- Cover over the electronics of a camera drone, 600 a year.
- Datum: the plane of the arms' axes, on the centreline at the rotors' centre; the nose points to -y.
- Deck: a 2 mm plate with its upper face at 19 mm. Ahead of the side arms its edge lies inside the cover, by way of (±15, -167), (±24, -156), (±42, -153), (±52, -143), (±73, -110) and (±89, -81), with rounded corners. Four posts with M3 threads, tops at 40 mm, at (±41, -104) and (±36, -27).
- Under the cover: a flight controller, 42 mm high with its plugs, x ±27, y from -82 to -28; its looped leads, 47 mm high, x ±14, y from -92 to -25, of which one loop at x = -7, y = -84 reaches 50 mm; a satellite receiver 30 mm high at y = -114, which must receive through the cover; a radio receiver 28 mm high at y = 2.
- Arms: 28 mm tubes leave both flanks at height 0. The front pair runs 45° forward from y = -101 on the centreline, the side pair 21.5° aft from y = -108.
- A lower nose shell meets it at height 0 and follows its outline.
- Sun, light rain. It comes off for service.

Sun and a receiver under the cover call for a weatherproof plastic that lets radio through: ASA, moulded with a 1.6 mm wall. The mould forms notches, screw wells and rim in one shot.

The crown is 53 mm above the arms. Inside that leaves 51.4 mm, just over the 50 mm of the highest loop. The shell is about 194 mm wide and 213 mm long, tapering to nose and tail. The deck's edge sets the width: the wall clears it by only about 0.2 mm at (±52, -143) and 0.5 mm at (±89, -81). Shrinkage and the play in the screw holes can use that up, so the deck's corners there should come in by 0.5 mm.

In front the skirt comes down to the arms' plane, where the lower shell begins. If it went lower it would wrap under the tubes and could not lift off. The notches clear the tubes by 0.6 mm. Behind the side arms the skirt sweeps up and ends 0.3 mm above the deck, so the cover rests on its posts and not on its rim.

Over each post a well about 7 mm wide sinks to the post's top, so four short M3 screws hold the cover. All flanks have draft.

The part in CadQuery (millimetres):

```python
"""Canopy."""

import math
import cadquery as cq

ROTOR_RADIUS = 275
TUBE_D = 28
ARM_KINDS = {"Front": (-60, -45, 136), "Side": (0, 21.5, 211)}
M3_CLEAR = 3.2
DRAFT = 1.5
PLATE_T, CRADLE_H = 2, 17
DECK_H = CRADLE_H + PLATE_T
CANOPY_ROWS = [(-180, 46, 35, 2.6), (-140, 61, 43, 2.5), (-120, 76, 49, 2.3), (-98, 91, 52, 2.1), (-80, 97, 53, 2.1), (-60, 91, 53, 2.1),
               (-30, 70, 51, 2.2), (-4, 56, 47, 2.3), (33, 46, 43, 2.4)]
CANOPY_NOSE, CANOPY_TAIL, CANOPY_POINT, CANOPY_WALL, SKIRT_END, RIM_PLAY, NOTCH_PLAY = 22, 21, 1.7, 1.6, -62, 0.3, 0.6
CANOPY_POSTS = [(41, -104), (36, -27)]
CANOPY_POST_L = 21
WELL_D = 7


def polar(r, angle):
    return r * math.cos(math.radians(angle)), r * math.sin(math.radians(angle))


def both_sides(*points):
    return [(side * x, y) for x, y in points for side in (1, -1)]


def arm_frame(kind):
    """On the rotor's axis, square to the arm, with z outward along the arm and y up."""
    bearing, heading = ARM_KINDS[kind][:2]
    return cq.Workplane(cq.Plane((*polar(ROTOR_RADIUS, bearing), 0), (*polar(1, heading + 90), 0), (*polar(1, heading), 0)))


def section(y, half, high, n, sink, slope):
    """Half a superellipse across Y, standing on z = -sink; its flanks lean in by the draft."""
    rise_to, lean = high + sink, min(slope * high, 0.6 * half)
    turns = [k * math.pi / 400 for k in range(401)]
    rise = [abs(math.sin(t)) ** (2 / n) if 0 < k < 400 else 0 for k, t in enumerate(turns)]
    fine = [cq.Vector((lean * r - half) * math.copysign(abs(math.cos(t)) ** (2 / n), math.cos(t)), y, rise_to * r - sink)
            for t, r in zip(turns, rise)]
    run = [0]
    for a, b in zip(fine, fine[1:]):
        run.append(run[-1] + (b - a).Length)
    points = [fine[0]]
    for k in range(1, 12):
        s = run[-1] * k / 12
        i = sum(r <= s for r in run) - 1
        points.append(fine[i] + (fine[i + 1] - fine[i]) * ((s - run[i]) / (run[i + 1] - run[i])))
    points.append(fine[-1])
    ways = [cq.Vector(lean, 0, way * rise_to).normalized() * (run[-1] / 12) for way in (1, -1)]
    curve = cq.Edge.makeSpline(points, tangents=ways, parameters=list(range(13)), scale=False)
    return cq.Wire.assembleEdges([curve, cq.Edge.makeLine(fine[-1], fine[0])])


def evenly(rows, count=36):
    """Rows at even steps on curves through the given ones that never overshoot them."""
    steps = [math.hypot(b[0] - a[0], max(abs(b[1] - a[1]), abs(b[2] - a[2]))) for a, b in zip(rows, rows[1:])]
    rates = [[(v - u) / h for u, v in zip(a, b)] for a, b, h in zip(rows, rows[1:], steps)]
    slopes = [rates[0], *([2 * p * q / (p + q) if p * q > 0 else 0 for p, q in zip(a, b)] for a, b in zip(rates, rates[1:])), rates[-1]]
    out = []
    for i in range(count):
        s, k = i * sum(steps) / (count - 1), 0
        while k < len(steps) - 1 and s > steps[k]:
            s, k = s - steps[k], k + 1
        t, h = s / steps[k], steps[k]
        out.append([(1 + 2 * t) * (1 - t) ** 2 * a + t * (1 - t) ** 2 * h * p + t * t * (3 - 2 * t) * b + t * t * (t - 1) * h * q
                    for a, b, p, q in zip(rows[k], rows[k + 1], slopes[k], slopes[k + 1])])
    return out


def half_body(rows, start, end, wall=0, point=2):
    """A smooth solid above z = 0 through rows (y, half width, height, fullness), domed over start and end, the more pointed the further
    point is under 2. With wall: the room inside."""
    stations = [rows[0][0] + start, *(row[0] for row in rows[1:-1]), rows[-1][0] - end]
    inner = []
    for k, (y, row) in enumerate(zip(stations, rows)):
        a, b = max(k - 1, 0), min(k + 1, len(rows) - 1)
        inner.append((y, *(row[i] - wall * math.hypot(1, (rows[b][i] - rows[a][i]) / (stations[b] - stations[a])) for i in (1, 2)), row[3]))

    def dome(row, depth):
        return [(row[0] + depth * (1 - f ** point) ** (1 / point), row[1] * f, row[2] * f, row[3]) for f in (0.08, 0.2, 0.3, 0.4, 0.5, 0.6, 0.7, 0.8, 0.88)]

    rows = evenly(dome(inner[0], wall - start) + inner + dome(inner[-1], end - wall)[::-1])
    near = [(rows[max(k - 1, 0)], rows[min(k + 1, len(rows) - 1)]) for k in range(len(rows))]
    steep = [min(math.hypot(1, (b[1] - a[1]) / (b[0] - a[0])), 4) for a, b in near]
    wires = [section(*row, 0.5 * bool(wall), math.tan(math.radians(DRAFT)) * s) for row, s in zip(rows, steep)]
    return cq.Workplane(obj=cq.Solid.makeLoft(wires))


def wells(d, z0, z1, draft):
    """Round wells over the posts, d across at z0, widening by the draft toward z1."""
    far = d / 2 + (z1 - z0) * math.tan(math.radians(draft))
    cone = cq.Solid.makeCone(d / 2, far, z1 - z0)
    return (
        cq.Workplane("XY", origin=(0, 0, z0))
        .pushPoints(both_sides(*CANOPY_POSTS))
        .eachpoint(lambda loc: cone.moved(loc), True)
    )


def arm_notch(kind):
    lock = ARM_KINDS[kind][2]
    return arm_frame(kind).workplane(offset=12 - lock).circle(TUBE_D / 2 + NOTCH_PLAY).extrude(22, both=True)


def canopy_outside():
    body = half_body(CANOPY_ROWS, CANOPY_NOSE, CANOPY_TAIL, point=CANOPY_POINT)
    return body.cut(wells(WELL_D, DECK_H + CANOPY_POST_L + CANOPY_WALL, 60, 3))


def canopy_room():
    seat, rim, lock = DECK_H + CANOPY_POST_L, DECK_H + RIM_PLAY, ARM_KINDS["Side"][2]
    screw_holes = (
        cq.Workplane("XY", origin=(0, 0, seat - 1))
        .pushPoints(both_sides(*CANOPY_POSTS))
        .circle((M3_CLEAR + 0.2) / 2)
        .extrude(CANOPY_WALL + 1.5)
    )
    deck = (
        cq.Workplane("XY", origin=(0, (SKIRT_END + 40) / 2, -1))
        .rect(208, 40 - SKIRT_END)
        .extrude(rim + 1, taper=3)
    )
    # behind each side arm the skirt sweeps up to the deck
    ramp = (
        arm_frame("Side")
        .workplane(offset=-lock - 8)
        .polyline([(-8, -1), (26, -1), (25, rim), (7, rim), (-7, 12)])
        .close()
        .extrude(38)
    )
    arms = arm_notch("Front").union(arm_notch("Side")).union(ramp)
    return (
        half_body(CANOPY_ROWS, CANOPY_NOSE, CANOPY_TAIL, CANOPY_WALL, CANOPY_POINT)
        .cut(wells(WELL_D + 2 * CANOPY_WALL, seat, 60, 3))
        .union(screw_holes)
        .union(deck)
        .union(arms)
        .union(arms.mirror("YZ"))
    )


result = canopy_outside().cut(canopy_room())
```
